The fixed foot of a table-top robot arm, with the shoulder motor inside. Datum: shoulder axis on the table, x rearward, z up, mm.
- Table: M8 at x −45 and 105, y ±75; 8 mm dowels at (−28, ±77).
- Shoulder carrier: face z 130, 88 spigot, seven M5 from below at radius 48.5, every 45° from −135°; 4 mm dowel at −22.5°.
- Motor: 60 square, with its resolver down to z 37.
- Cable post: (118, 0), face z 130, 28 spigot, four M4 from below on a 36.5 circle at 45°.
- Rear panel: x 113, leaning back 1°; M4 at y ±35, z 14 and 58.
- Floor plate: z 5; M4 at (−42.4, ±46.2) and (95, ±58).
- Sensor M8x1 at (76, 18), earth M4 at (76, −18).
- Arm stop: strikes at (101, ±29), z 125 to 130, with 1,310 N.
- Tilt 249 N m, twist 127 N m.
- Dry, indoors; 3,000 a year.

A hollow shape with this many seats, 3,000 times a year, pays for a die, so the base is cast in A380 and milled only where something mates.

It is open below and at the rear, so two die halves can form it. Walls are 6 to 6.5 mm with 1° of draft, but thin to about 4.8 mm on the flatter flanks behind the front creases, where the core stays round. The top is an 8 mm deck with both spigot bores, and the screws for carrier and post come up through it.

The tilt pulls about 249/0.15/2 = 830 N on each of two bolts, which a foot 11 mm thick under the bolt heads spreads. The underside is relieved by 2.5 mm across the middle, so the base rests on two strips about 20 mm wide at the bolts and can't rock on a high spot between them.

The neck runs back into a 58 mm wide pad under the post. Its sides also take the arm's stop. A raised pad beside the post has two more M4 threads. Foot, top face and bores carry 0.5 mm of stock for milling.

The model, in build123d:

```python
"""Base."""

import functools
import math
from bisect import bisect
from build123d import *

UP = (Align.CENTER, Align.CENTER, Align.MIN)
CENTRE = [(0, 0)]


def polar(r, angle, about=(0, 0)):
    return about[0] + r * math.cos(math.radians(angle)), about[1] + r * math.sin(math.radians(angle))


def circle(d, count, start=0, about=(0, 0)):
    return [polar(d / 2, start + 360 * k / count, about) for k in range(count)]


def pair(x, y):
    return [(x, y), (x, -y)]


def shifted(points, by):
    return [(x + by[0], y + by[1]) for x, y in points]


PITCH = {3: 0.5, 4: 0.7, 5: 0.8, 6: 1, 8: 1.25}
TAP_DRILL = {3: 2.5, 4: 3.3, 5: 4.2, 6: 5, 8: 6.8}
CLEAR = {3: 3.4, 4: 4.5, 5: 5.5, 6: 6.6, 8: 9}
FIT, EDGE, STOCK = 0.04, 0.5, 0.5  # play of a pilot, lead-in chamfer, machining stock on die castings
SHEET = 1.9
COVER_DRAFT, CAST_DRAFT, BOSS_DRAFT, SLIM_DRAFT = 1.5, 1, 1.5, 0.6
COVER_LEAN, CAST_LEAN, BOSS_LEAN, SLIM_LEAN = (math.tan(math.radians(a)) for a in (COVER_DRAFT, CAST_DRAFT, BOSS_DRAFT, SLIM_DRAFT))
CAST_WALL = 6
CORE_PIN = 2.6
FOOT_FRONT, FOOT_BACK, FOOT_HALF, FOOT_TOP, FOOT_CORNER, FOOT_SEAT, FOOT_BLEND = -61, 117, 85, 13, 10, 11, 4
FOOT_BOLTS = pair(-45, 75) + pair(105, 75)  # M8 on a square of 150
FOOT_DOWELS, FOOT_DOWEL_D, RELIEF_HALF, RELIEF_DEPTH = pair(-28, 77), 8, 65, 2.5
FOOT_POCKETS = [((-55, 70), (-55, 78), 4), ((-36, 69), (-36, 80), 3), ((-18, 74), (-18, 78), 5), ((-18, 78), (-5, 79), 4), ((52, 79), (72, 78), 4), ((72, 74.5), (90, 74.5), 12),
                ((-30, 64), (-18, 72), 4), ((113, 64), (113, 78), 3)]  # from, to, width
BODY_X, BODY_R, BOX_HALF, BOX_BLEND, BOX_END, BASE_WALL = 23.5, 83, 49, 34, 141, 6.5
CREASE, CREASE_TURN, FLANK_END = 138, 10, 85  # an upright crease at each front corner, from which a flatter flank runs back into the round
NECK_X, NECK_R, NECK_BLEND, PAD_HALF, BASE_TOP = 12, 68.5, 70, 29, 130
SHOULDER_LINE = [(-70, 98), (-30, 97), (4, 102), (46, 113), (75, 119), (110, 122), (150, 122)]
BODY_EDGE_LINE = [(-60, 98.5), (-38, 97.5), (-20, 98.2), (3, 102), (43, 110), (75, 115.3), (102, 120.8), (130, 121), (190, 119)]
BODY_EDGE, BODY_EDGE_WIDTH = 2, [(-60, 0.7), (-30, 2), (190, 2)]  # the round along the shoulder, which narrows where the neck comes near
SCOOP = [(118, -8), (119, 48), (125, 71), (BOX_END, 85)]
CLAMP_PAD, CLAMP_PAD_TOP = [(109, -37), (128, -37)], 123.5
DECK_LOW, DECK_BORE, LINTEL_X, LINTEL_LOW = 122, 88, 136, 111
FLOOR_TOP = 5
FLOOR_HALF = 63
FLOOR_R = 79
FLOOR_FRONT = -56
FLOOR_FRONT_SCREWS, FLOOR_REAR_SCREWS = [polar(80.5, a, (BODY_X, 0)) for a in (145, 215)], pair(95, 58)
FOOT_BOSS_D, FOOT_BOSS_TOP = 9, 14.5
SHOULDER_HOME = (76, 18)
BASE_EARTH = (76, -18)
SENSOR_D = 8
PANEL_X = 113
PANEL_RIB = 31
PANEL_RIB_WALL = 5
PANEL_SCREWS = [(y, z) for y in (-35, 35) for z in (14, 58)]
POST_X = 118
POST_SPIGOT = 28
POST_SCREWS = circle(36.5, 4, 45)
ADAPTER_SCREWS, ADAPTER_DOWEL = [polar(48.5, a) for a in range(-135, 136, 45)], polar(48.5, -22.5)
DOWEL_D = 4
DOWEL_DEPTH = 5
BASE_TAPS_UNDER = [(4, FLOOR_FRONT_SCREWS, FLOOR_TOP, 7.5), (4, FLOOR_REAR_SCREWS, FLOOR_TOP, None)]
BASE_TAPS_TOP = [(4, CLAMP_PAD[:1], CLAMP_PAD_TOP, 8), (4, CLAMP_PAD[1:], CLAMP_PAD_TOP, None), (4, [BASE_EARTH], BASE_TOP, None)]
THROUGH = 14  # the thickest wall that a tapped hole passes


def curve(rows):
    """A smooth function of x through rows of (x, value)."""
    xs, vs = zip(*rows)
    rates = [(vs[k + 1] - vs[k]) / (xs[k + 1] - xs[k]) for k in range(len(xs) - 1)]
    slopes = [rates[0], *((p + q) / 2 if p * q > 0 else 0 for p, q in zip(rates, rates[1:])), rates[-1]]

    def value(x):
        k = min(max(bisect(xs, x) - 1, 0), len(rates) - 1)
        h = xs[k + 1] - xs[k]
        t = min(max((x - xs[k]) / h, 0), 1)
        return (1 + 2 * t) * (1 - t) ** 2 * vs[k] + t * (1 - t) ** 2 * h * slopes[k] + t * t * (3 - 2 * t) * vs[k + 1] + t * t * (t - 1) * h * slopes[k + 1]

    return value


def stations(plan, count):
    """Points at even steps along one side of a plan that is symmetric about x, each with its inward normal."""
    half = Wire([e for e in plan.faces()[0].split(Plane.XZ, Keep.BOTTOM).edges() if e.center().Y > 0.01])
    way = 1 if half.position_at(0).X > half.position_at(1).X else -1
    steps = [k / count if way > 0 else 1 - k / count for k in range(count + 1)]
    return [(p.X, p.Y, -way * t.Y, way * t.X) for s in steps for p, t in [(half.position_at(s), half.tangent_at(s))]]


def ring(plan, lean, start, z, inset=0.0):
    """The plan at height z, set in by inset and by its draft from the height start; z and inset may vary with x."""
    points = []
    for x, y, nx, ny in plan:
        height = z(x) if callable(z) else z
        d = (inset(x) if callable(inset) else inset) + lean * (height - start)
        points.append((x + nx * d, y + ny * d, height))
    ends = [(0, math.dist(*points[:2]), 0), (0, -math.dist(*points[-2:]), 0)]
    sides = (points, ends), ([(x, -y, h) for x, y, h in points[::-1]], ends[::-1])
    return Wire([Edge.make_spline(side, tangents, parameters=list(range(len(side))), scale=False) for side, tangents in sides])


def skin(*rings):
    """A solid through rings: straight from one to the next, and rounded through a ring that stands in a list."""
    faces, last, between = [Face(rings[0]), Face(rings[-1])], rings[0], []
    for item in rings[1:]:
        if isinstance(item, list):
            between = item
        else:
            faces += Shell.make_loft([last, *between, item], ruled=not between).faces()
            last, between = item, []
    return Solid(Shell(faces)).fix()


def spun(points):
    """A solid of revolution about z from points of (diameter, z)."""
    return Solid.revolve(Face(Wire.make_polygon([(d / 2, 0, z) for d, z in points])), 360, Axis.Z)


def disc(d, z0, z1, at=CENTRE, mode=Mode.ADD):
    with Locations(*[(x, y, min(z0, z1)) for x, y in at]):
        Cylinder(d / 2, abs(z1 - z0), align=UP, mode=mode)


def bore(d, z0, z1, at=CENTRE):
    disc(d, z0, z1, at, Mode.SUBTRACT)


def lead_in(d, z, way, at=CENTRE):
    """The chamfer at the mouth of a bore that runs from z along way."""
    with Locations(*at):
        add(spun([(0, z), (d + 2 * EDGE, z), (d, z + way * EDGE), (0, z + way * EDGE)]), mode=Mode.SUBTRACT)


def boss(d, tip, root, at=CENTRE, mode=Mode.ADD, lean=BOSS_LEAN):
    """A drafted round boss or pocket, d across at its tip."""
    with Locations(*at):
        add(spun([(0, tip), (d, tip), (d + 2 * lean * abs(root - tip), root), (0, root)]), mode=mode)


def slot(a, b, width, mode=Mode.ADD):
    way = Vector(*b) - Vector(*a)
    with Locations(Vector(*a) + way / 2):
        SlotCenterToCenter(way.length, width, rotation=math.degrees(math.atan2(way.Y, way.X)), mode=mode)


def rib(a, b, width, tip, root, mode=Mode.ADD, draft=BOSS_DRAFT):
    """A drafted rib with round ends from a to b, width across at its tip."""
    with BuildSketch(Plane.XY.offset(tip)) as plan:
        slot(a, b, width)
    extrude(plan.sketch, amount=abs(root - tip), dir=(0, 0, math.copysign(1, root - tip)), taper=-draft, mode=mode)


def blind_hole(d, depth, pilot, extra):
    """A hole down from z = 0, with its pilot drill's run-on and point."""
    end = -depth - extra
    return spun([(0, 1), (d, 1), (d, -depth), *([(pilot, -depth)] if pilot != d else []), (pilot, end), (0, end - 0.3 * pilot)])


def tapped_hole(size, depth):
    return blind_hole(size, depth, TAP_DRILL[size], 3 * PITCH[size])


def tap(size, at, face, depth, way=-1):
    """Tapped holes from a face along way; with no depth they go through."""
    if depth is None:
        return bore(size, face - way, face + way * THROUGH, at)
    with Locations(*[Location((x, y, face), (0 if way < 0 else 180, 0, 0)) for x, y in at]):
        add(tapped_hole(size, depth), mode=Mode.SUBTRACT)


def dowel_hole(d, at, face, depth, way=-1):
    """A reamed blind hole from a face along way."""
    with Locations(Location((*at, face), (0 if way < 0 else 180, 0, 0))):
        add(blind_hole(d, depth, round(d) - 0.2, 1), mode=Mode.SUBTRACT)


PANEL_SEAT = Pos(PANEL_X, 0, 0) * Rot(0, CAST_DRAFT, 0)


def on_panel(y, z, x=SHEET):
    """A place on the rear panel, with its z pointing outward and its x down."""
    return PANEL_SEAT * Pos(x, y, z) * Rot(0, 90, 0)


@functools.cache
def body_plan(crease):
    with BuildSketch() as plan:
        with BuildLine():
            nose, back = CenterArc((BODY_X, 0), BODY_R, CREASE, 360 - 2 * CREASE), CenterArc((BODY_X, 0), BODY_R, -FLANK_END, 2 * FLANK_END)
            mirror(Spline(back @ 1, nose @ 0, tangents=(back % 1, polar(1, CREASE + 90 - crease))), Plane.XZ)
        make_face()
        Rectangle(BOX_END + 45, 2 * BOX_HALF, align=(Align.MIN, Align.CENTER))
        fillet(plan.vertices().filter_by(lambda v: BODY_X < v.X < BOX_END and abs(abs(v.Y) - BOX_HALF) < 1), BOX_BLEND)
        fillet(plan.vertices().filter_by(lambda v: v.X > BOX_END), 25)
    return stations(plan.sketch, 50)


@functools.cache
def neck_plan():
    with BuildSketch() as plan:
        with Locations((NECK_X, 0)):
            Circle(NECK_R)
        with Locations((POST_X / 2, 0)):
            SlotCenterToCenter(POST_X, 2 * PAD_HALF)
        fillet(plan.vertices().filter_by(lambda v: NECK_X < v.X < POST_X - 1 and abs(v.Y) > 1), NECK_BLEND)
    return stations(plan.sketch, 40)


def floor_outline(play, back):
    with BuildSketch() as plan:
        with Locations(((FLOOR_FRONT - play + back) / 2, 0)):
            RectangleRounded(back - FLOOR_FRONT + play, 2 * (FLOOR_HALF + play), 6)
        with Locations((BODY_X, 0)):
            Circle(FLOOR_R + play)
    return plan.sketch


@functools.cache
def base_outside():
    """Foot, body, shoulder, neck and post pad, as the upper die forms them."""
    shoulder, edge, width = curve(SHOULDER_LINE), curve(BODY_EDGE_LINE), curve(BODY_EDGE_WIDTH)
    body = functools.partial(ring, body_plan(CREASE_TURN), CAST_LEAN, FOOT_TOP)
    neck = functools.partial(ring, neck_plan(), CAST_LEAN, BASE_TOP - 20)
    with BuildPart() as foot:
        with BuildSketch(Plane.XY.offset(-STOCK)):
            with Locations(((FOOT_FRONT + FOOT_BACK) / 2, 0)):
                RectangleRounded(FOOT_BACK - FOOT_FRONT, 2 * FOOT_HALF, FOOT_CORNER)
        extrude(amount=FOOT_TOP + FOOT_BLEND + STOCK, taper=CAST_DRAFT)
        with BuildSketch(Plane.XY.offset(FOOT_TOP)):
            Rectangle(400, 400)
        above = extrude(amount=2 * FOOT_BLEND, mode=Mode.PRIVATE)
        blend = skin(body(FOOT_TOP - 1, -FOOT_BLEND - 2), [body(FOOT_TOP + 1, -1.3)], body(FOOT_TOP + FOOT_BLEND + 1, 0.3))
        add(above - blend, mode=Mode.SUBTRACT)
        with BuildSketch(Plane.XY.offset(FOOT_SEAT)):
            with Locations(*[(x + math.copysign(8, x), y + math.copysign(8, y)) for x, y in FOOT_BOLTS]):
                RectangleRounded(38, 38, 7)
        extrude(amount=FOOT_BLEND, taper=-10, mode=Mode.SUBTRACT)
    with BuildPart() as outside:
        add(skin(neck(-STOCK, -48), neck(lambda x: shoulder(x) - 4, -48), neck(shoulder, -4), [neck(lambda x: shoulder(x) + 1.2, -1.2)], neck(lambda x: shoulder(x) + 4), neck(BASE_TOP + STOCK)))
        add(skin(body(-2), body(lambda x: edge(x) - BODY_EDGE), [body(lambda x: edge(x) - 0.3 * BODY_EDGE, lambda x: 0.3 * width(x))], body(lambda x: edge(x) + 0.2, width),
                 body(BASE_TOP + 10, width)), mode=Mode.INTERSECT)
        add(foot.part)
        boss(FOOT_BOSS_D, FOOT_BOSS_TOP, FOOT_TOP - 1, FLOOR_REAR_SCREWS, lean=0.5)
        rib(*CLAMP_PAD, 13, CLAMP_PAD_TOP, CLAMP_PAD_TOP - 5)
        boss(CORE_PIN, CLAMP_PAD_TOP - 3 * CORE_PIN, CLAMP_PAD_TOP + 1, CLAMP_PAD[:1], Mode.SUBTRACT)
    return outside.part


@functools.cache
def base_core():
    """The room inside, the scoop under the post, and the reliefs in the foot, as the lower die forms them."""
    shoulder = curve(SHOULDER_LINE)
    body = functools.partial(ring, body_plan(0), CAST_LEAN, FOOT_TOP)
    neck = functools.partial(ring, neck_plan(), CAST_LEAN, BASE_TOP - 20)
    with BuildPart() as core:
        add(skin(neck(-5, -48), neck(lambda x: shoulder(x) - 10, -48), neck(lambda x: shoulder(x) - CAST_WALL, 3), neck(lambda x: shoulder(x) - 3, CAST_WALL), neck(DECK_LOW, CAST_WALL)))
        add(skin(body(-6, BASE_WALL), body(BASE_TOP, BASE_WALL)), mode=Mode.INTERSECT)
        with BuildSketch(Plane.XY.offset(FLOOR_TOP)):
            with Locations(*pair(PANEL_X + FLOOR_TOP * CAST_LEAN - PANEL_RIB_WALL / 2, PANEL_RIB + 10)):
                RectangleRounded(PANEL_RIB_WALL, 20, 1.5)
        extrude(amount=BASE_TOP, taper=-CAST_DRAFT, mode=Mode.SUBTRACT)
        with BuildSketch(Plane.XZ):
            Polygon((LINTEL_X, LINTEL_LOW), (LINTEL_X + 20, LINTEL_LOW), (LINTEL_X + 20, BASE_TOP), (LINTEL_X - 0.5, BASE_TOP), align=None)
        extrude(amount=BOX_HALF, both=True, mode=Mode.SUBTRACT)
        with BuildSketch(Plane.XZ):
            with BuildLine():
                foot = Line(*SCOOP[:2])
                sweep_out = Spline(*SCOOP[1:], tangents=(foot % 1, (2, 1)))
                Polyline(sweep_out @ 1, (BOX_END + 1, BASE_TOP + 10), (210, BASE_TOP + 10), (210, SCOOP[0][1]), foot @ 0)
            make_face()
        extrude(amount=BOX_HALF + 20, both=True)
        with BuildSketch(Plane.YZ.offset(FOOT_FRONT - 5)):
            Polygon((-RELIEF_HALF - 1, -3), (RELIEF_HALF + 1, -3), (RELIEF_HALF, RELIEF_DEPTH), (-RELIEF_HALF, RELIEF_DEPTH), align=None)
        extrude(amount=FOOT_BACK - FOOT_FRONT + 15)
        extrude(Pos(0, 0, FLOOR_TOP) * floor_outline(0.6, FOOT_BACK + 10), amount=FLOOR_TOP + 2, dir=(0, 0, -1), taper=-3)
        for a, b, width in FOOT_POCKETS:
            for start, end in zip(pair(*a), pair(*b)):
                rib(start, end, width, FOOT_TOP - CAST_WALL, -2)
        boss(CLEAR[8] - 1.5, FOOT_TOP + 1, -2, FOOT_BOLTS)
        boss(FOOT_DOWEL_D - 2, FOOT_TOP + 2, -2, FOOT_DOWELS)
        boss(DECK_BORE - 2 * STOCK - 0.5, BASE_TOP + 2, DECK_LOW - 1)
        boss(POST_SPIGOT - 2 * STOCK - 0.5, BASE_TOP + 2, DECK_LOW - 1, [(POST_X, 0)])
    return core.part


@functools.cache
def make_base():
    with BuildPart() as base:
        add(base_outside())
        add(base_core(), mode=Mode.SUBTRACT)
        split(bisect_by=Plane.XY, keep=Keep.TOP)
        split(bisect_by=Plane.XY.offset(BASE_TOP), keep=Keep.BOTTOM)
        for d, at in ((DECK_BORE, CENTRE), (POST_SPIGOT, [(POST_X, 0)])):
            bore(d, DECK_LOW - 0.2, BASE_TOP, at)
            lead_in(d, BASE_TOP, -1, at)
        for d, at in ((CLEAR[5], ADAPTER_SCREWS), (CLEAR[4], shifted(POST_SCREWS, (POST_X, 0))), (SENSOR_D, [SHOULDER_HOME])):
            bore(d, DECK_LOW - 0.2, BASE_TOP, at)
        dowel_hole(DOWEL_D - FIT / 2, ADAPTER_DOWEL, BASE_TOP, DOWEL_DEPTH)
        bore(CLEAR[8], 0, FOOT_TOP, FOOT_BOLTS)
        bore(FOOT_DOWEL_D, 0, FOOT_TOP + 1, FOOT_DOWELS)
        for row in BASE_TAPS_UNDER:
            tap(*row, way=1)
        for row in BASE_TAPS_TOP:
            tap(*row)
        with Locations(*[on_panel(y, z, 0) for y, z in PANEL_SCREWS]):
            Hole(2, THROUGH)
    return base.part


result = make_base()
```
